- Keeps walls off one rotor of a 65 g toy hexacopter, and holds the aircraft off the floor when it lies on its back.
- Datum: motor axis, x outward along the arm, z up from the body seam.
- Motor tower: 9.6 mm across at z 5, 9.4 from z 7.3 to 9.8, narrower up to its top at z 11; slots 2.2 mm wide up to z 7.25 on both y sides. Below z 5 it widens from 11.6 mm.
- Deck at z 3. A boss on it, 3 mm wide, reaches x 8.8 and z 4.2.
- Propeller: 55 mm across, blades between z 13.5 and 16.9, hub to z 17.2. The body's dome reaches z 18.
- Room: x up to 41, z up to 30; the next rotor's axis is 63.5 mm away.
- An owner swaps it by hand, propeller off first.
- Crashes are routine. 600,000 a year.

A guard that is hit daily should bend, so it's PP, injection moulded in one piece. The rail is an arc rather than a ring, to save mass at the arm's end. At its middle, at z 8, its outer face lies 4 mm beyond the blade tips and its top about 4 mm below the blades, so a dented rail passes under them. It's 1.3 mm thick and 2.7 mm tall, softer inward than up and down.

Both ends curl up to beads at z 25, 62 mm apart over all. That is 7 mm above the dome, so an upturned aircraft rests on the beads.

Two struts lead to a collar with a 9.38 mm bore, a light press on the tower. Two barbs, 0.4 mm high, snap into the tower's slots. Each sits on a tongue freed by two slits, and both its faces are ramped, so it goes on and comes off by hand. A hood forks over the deck's boss with under 0.2 mm of play a side, and stops the guard turning.

CAD program (CadQuery, mm):

```python
"""Guard."""

import math
import cadquery as cq

MOTOR_R = 63.5
WALL = 1.0
DRAFT = 1.5
BOSS_D = 3.2
NOSE_SCREW_R = 70.8
NOSE_BOSS_Z = 4.2
DECK_H = 3
SKIRT_D = 11.6
SKIRT_Z = 5
TOWER_D = 9.4
TOWER_Z = 11
LEAD_IN = 0.3
COLLAR_D, COLLAR_TOP, GUARD_Z = 11.4, 9.8, 8
COLLAR_GRIP, COLLAR_LAND = 0.02, 2.5
CLIP, CLIP_W, CLIP_Z, CLIP_RAMP_ON, CLIP_RAMP_OFF = 0.4, 1.6, 6.2, 22, 25  # two barbs in the collar
TONGUE_W, TONGUE_SLIT, TONGUE_ROOT_Z = 2.2, 0.7, 8.8  # each on a tongue between two slits
RAIL = [(0, 94.4, 8, 1.3, 2.7), (7, 93.8, 8, 1.3, 2.7), (13, 92.1, 8.4, 1.3, 2.6), (19, 89.2, 10.2, 1.3, 2.4),
        (24, 85.8, 13.5, 1.3, 2), (27.4, 83.3, 17.6, 1.2, 1.6), (29.2, 81.9, 21.2, 1.2, 1.3), (30.1, 81.2, 24.1, 1.1, 1.1)]
BEAD_D = 1.8
STRUT_ROOT, STRUT_W, STRUT_H, STRUT_FLARE = (66.9, 3.8), 1.2, 2, 2.6
KEY_PLAY, HOOD_R, HOOD_W, HOOD_CORNER, HOOD_BROW_Z, HOOD_TOP = 0.15, 71.4, 5.8, 1.8, 5.2, 9.2


def turned(points):
    """A round solid from its half profile of (radius, z) points."""
    return cq.Workplane("XZ").polyline(points).close().revolve(360, (0, 0, 0), (0, 1, 0))


def peg(x, y, d, z0, z1, draft=DRAFT):
    """A round boss or core pin, d across at z1 and wider by its draft at its root z0."""
    root = d + 2 * abs(z1 - z0) * math.tan(math.radians(draft))
    return turned([(0, z0), (root / 2, z0), (d / 2, z1), (0, z1)]).translate((x, y, 0))


def block(x, y, length, width, z0, z1, draft=DRAFT):
    """A rib or a blade of steel, length by width at z1 and wider by its draft at its root z0."""
    more = 2 * abs(z1 - z0) * math.tan(math.radians(draft))
    return (
        cq.Workplane("XY", origin=(x, y, z0))
        .rect(length + more, width + more)
        .workplane(offset=z1 - z0)
        .rect(length, width)
        .loft(ruled=True)
    )


def rail_planes():
    """The guard's rail from tip to tip: a plane square to it at each row, with the row."""
    rows = [(-y, *rest) for y, *rest in RAIL[:0:-1]] + RAIL
    points = [cq.Vector(r - MOTOR_R, y, z) for y, r, z, _, _ in rows]
    ways = [points[1] - points[0]]
    ways += [(b - p).normalized() + (p - a).normalized() for a, p, b in zip(points, points[1:], points[2:])]
    ways += [points[-1] - points[-2]]
    return [(cq.Plane(p, way.cross(cq.Vector(0, 0, 1)), way), row) for p, way, row in zip(points, ways, rows)]


def tongue_slits(grow):
    """The four slits that free the collar's two tongues, grown by that much."""
    slit = block(0, 0, TONGUE_SLIT - 0.1 + 2 * grow, 1.8, SKIRT_Z - WALL, TONGUE_ROOT_Z + grow, 0.8 + 22 * grow).val()
    return (
        cq.Workplane("XY")
        .rarray(TONGUE_W + TONGUE_SLIT, TOWER_D + WALL / 2, 2, 2)
        .eachpoint(lambda loc: slit.moved(loc))
    )


def make_guard():
    bore, lean = (TOWER_D - COLLAR_GRIP) / 2, math.tan(math.radians(DRAFT))
    guard = turned([(0, SKIRT_Z), (COLLAR_D / 2 - (GUARD_Z - SKIRT_Z) * lean, SKIRT_Z), (COLLAR_D / 2, GUARD_Z),
                    (COLLAR_D / 2 - (COLLAR_TOP - GUARD_Z) * lean, COLLAR_TOP), (0, COLLAR_TOP)])

    rail = [cq.Workplane(plane).ellipse(thick / 2, deep / 2).val() for plane, (_, _, _, thick, deep) in rail_planes()]
    guard = guard.union(cq.Workplane(obj=cq.Solid.makeLoft(rail)))
    beads = [(RAIL[-1][1] - MOTOR_R, side * RAIL[-1][0], RAIL[-1][2]) for side in (1, -1)]
    guard = guard.union(cq.Workplane("XY").pushPoints(beads).sphere(BEAD_D / 2))

    for side in (1, -1):
        root = cq.Vector(STRUT_ROOT[0] - MOTOR_R, side * STRUT_ROOT[1], GUARD_Z)
        way = cq.Vector(RAIL[2][1] - MOTOR_R, side * RAIL[2][0], GUARD_Z + 0.2) - root
        plane = cq.Plane(root, way.cross(cq.Vector(0, 0, 1)), way)
        strut = [
            cq.Workplane(plane).workplane(offset=at).ellipse(wide / 2, high / 2).val()
            for at, wide, high in ((0, 1.6 * STRUT_W, 1.3 * STRUT_H), (5, STRUT_W, STRUT_H),
                                   (way.Length - 2, STRUT_W, STRUT_H), (way.Length - 0.1, STRUT_FLARE, 0.9 * STRUT_H))
        ]
        guard = guard.union(cq.Workplane(obj=cq.Solid.makeLoft(strut, True)))

    # the hood forks over the nose boss, so that the guard can't turn
    hood = []
    for z, end, wide in ((DECK_H + KEY_PLAY, HOOD_R - MOTOR_R, HOOD_W), (HOOD_BROW_Z, HOOD_R - MOTOR_R - 0.1, HOOD_W - 0.1), (HOOD_TOP, COLLAR_D / 2 - 0.1, HOOD_W - 1)):
        outline = cq.Workplane("XY", origin=(end / 2, 0, z)).rect(end, wide).val()
        hood.append(outline.fillet2D(HOOD_CORNER, outline.Vertices()))
    guard = guard.union(cq.Workplane(obj=cq.Solid.makeLoft(hood, True)))
    guard = guard.cut(block(NOSE_SCREW_R - MOTOR_R, 0, 2 * BOSS_D, BOSS_D, DECK_H, NOSE_BOSS_Z + KEY_PLAY, 3))
    guard = guard.cut(peg(0, 0, SKIRT_D + 2 * KEY_PLAY, DECK_H, SKIRT_Z, 6))

    guard = guard.cut(turned([(0, SKIRT_Z), (bore + LEAD_IN, SKIRT_Z), (bore + 0.15, COLLAR_TOP - COLLAR_LAND - LEAD_IN),
                              (bore, COLLAR_TOP - COLLAR_LAND), (bore, TOWER_Z), (0, TOWER_Z)]))
    guard = guard.cut(tongue_slits(0))

    crest, root = bore - CLIP, bore + 0.4
    on, off = (math.tan(math.radians(ramp)) for ramp in (CLIP_RAMP_ON, CLIP_RAMP_OFF))
    barb = (
        cq.Workplane("YZ")
        .polyline([(crest, CLIP_Z + 0.1), (crest, CLIP_Z), (crest + (CLIP_Z - SKIRT_Z) * on, SKIRT_Z), (root, SKIRT_Z),
                   (root, CLIP_Z + 0.1 + (root - crest) / off)])
        .close()
        .extrude(CLIP_W / 2, both=True)
    )
    return guard.union(barb).union(barb.mirror("XZ"))


result = make_guard()
```
